Inside a toy robot's head a board with two lamps per eye stands 6.5 mm behind the face floor, and the light of each eye must reach only its own window. The windows are 20.3 mm wide and 14.8 mm high with 3.5 mm corners, and begin 6.3 mm to each side of the middle plane. Two 2 mm screws pass through board, this part and floor on the middle plane, 2.8 mm above and 14.2 mm below the windows' centre line, and pull the three together; the part sets the board's distance. A hundred thousand a year are wanted, for indoor use.

The job is a light seal and a spacer in one, so the part is two open boxes joined by a bridge, all 6.5 mm deep at the places that matter. Black ABS lets no light through a 1.2 mm wall. Injection moulding forms both boxes with one core and needs no slide.

Each box has the outline of its window inside, so it hides no light and leaves no ledge. It touches floor and board with its two rims.

The screws would bend the board if only the boxes carried it. Two sleeves about 4.6 mm thick with 2.3 mm holes therefore stand round them and take the clamping force straight from board to floor. A 1.2 mm plate against the floor ties sleeves and boxes together, so that the whole drops in as one piece.

The model, in OpenSCAD:

```openscad
// Eye baffle. Two light boxes between the helmet's floor and the eye board.
// Drawn in its place in the robot: x from the middle plane, y backward from the neck's axis, z up from the ground.
// The back of the face floor lies at y = -24.5, the windows' centre line at z = 226.7.

$fn = 96;

WALL = 1.5;
THIN = 1.2;  // walls of small inner pieces
CORE_DRAFT = 0.6;  // ribs, bosses and bores
FACE_FLOOR = -26;
SMALL = [2, 1.6, 2.3, 4.1, 6.5, 4.2];
EYE_WINDOW = [6.3, 26.6, 219.3, 234.1];
VISOR_SCREWS = [[0, 229.5], [0, 212.5]];
EYE_BOARD = [27, 208.5, 237, -18];  // half width, lower and upper edge, y of its front

FACE_BACK = FACE_FLOOR + WALL;
board = EYE_BOARD[3];
eps = 0.01;

// A rounded rectangle [x0, x1, z0, z1] drawn backward from start to end, moved outward by grow and narrowing by its draft.
module prism(rectangle, r, start, end, grow = 0, draft = CORE_DRAFT) {
    hull()
        for (x = [rectangle[0] + r, rectangle[1] - r], z = [rectangle[2] + r, rectangle[3] - r])
            translate([x, start, z])
                rotate([-90, 0, 0])
                    cylinder(h = end - start, r1 = r + grow, r2 = r + grow - (end - start) * tan(draft));
}

// A boss or a core pin, d across at start and growing by its draft forward to end.
module post(at, start, end, d, draft = CORE_DRAFT) {
    translate([at[0], start, at[1]])
        rotate([90, 0, 0])
            cylinder(h = start - end, r1 = d / 2, r2 = d / 2 + (start - end) * tan(draft));
}

module paired() {
    children();
    mirror([1, 0, 0]) children();
}

module eye_windows(start, end, grow = 0) {
    paired() prism(EYE_WINDOW, 3.5, start, end, grow);
}

difference() {
    union() {
        eye_windows(FACE_BACK, board, THIN);
        prism([-EYE_WINDOW[0], EYE_WINDOW[0], VISOR_SCREWS[1][1] - 3.2, EYE_WINDOW[3] - 1], 2, FACE_BACK, FACE_BACK + THIN);
        for (at = VISOR_SCREWS)
            post(at, board, FACE_BACK + 0.5, SMALL[5] + 0.4);
    }
    eye_windows(FACE_BACK - eps, board + 1, eps * tan(CORE_DRAFT));
    for (at = VISOR_SCREWS)
        post(at, board + 1, FACE_BACK - 1, SMALL[2], 0);
}
```
